In a small vacuum valve this part does the sealing: it is pressed on a flat steel floor round a gas port.

- Port: 4 mm, central. A second passage starts 4.3 mm from the axis and must stay outside the seal.
- Holder: a steel pocket of 8 mm diameter and 2.5 mm depth. Its mouth stays 0.5 mm from the floor when shut, and its lip can be closed inward by 0.3 mm all round.
- Closing force: 160 N when new, 90 N after wear.
- Nitrogen and helium at 0 to 65 °C, down to 1e-8 mbar; 3,000 closings.
- 300 pieces a year.

With only 160 N to seal helium, I want a stiff plastic and a narrow contact. PCTFE lets little gas through and stays firm at 65 °C. The part is turned from rod.

The contact is a ring from 6.3 to 7.1 mm across. It clears the 4 mm port, and it ends 0.75 mm short of the second passage. Its area is 8.4 mm², so 160 N gives 19 MPa. A flat face reaching in to the port would spread the same force over three times the area. The recess inside the ring is 0.6 mm deep.

The body is 8.04 mm across, a light press in the pocket, and 3 mm high. Its lower half tapers towards the face, so the closed lip bears on a cone and can't let the seat drop out.

The part in CadQuery (millimetres):

```python
"""Seat."""

import cadquery as cq

EDGE = 0.3  # broken edges
POCKET_D = 8
SEAT_D, SEAT_H, SEAT_CONE = POCKET_D + 0.04, 3, 1.5
SEAT_FACE_D, SEAT_BORE, SEAT_RECESS = 7.1, 6.3, 0.6

seat = (
    cq.Workplane("XZ")
    .polyline([
        (0, 0),
        (SEAT_FACE_D / 2, 0),
        (SEAT_D / 2, SEAT_CONE),
        (SEAT_D / 2, SEAT_H),
        (0, SEAT_H),
    ])
    .close()
    .revolve(360, (0, 0), (0, 1))
)
seat = seat.cut(cq.Workplane("XY").circle(SEAT_BORE / 2).extrude(SEAT_RECESS))
seat = seat.faces(">Z").edges().chamfer(EDGE)

result = seat
```
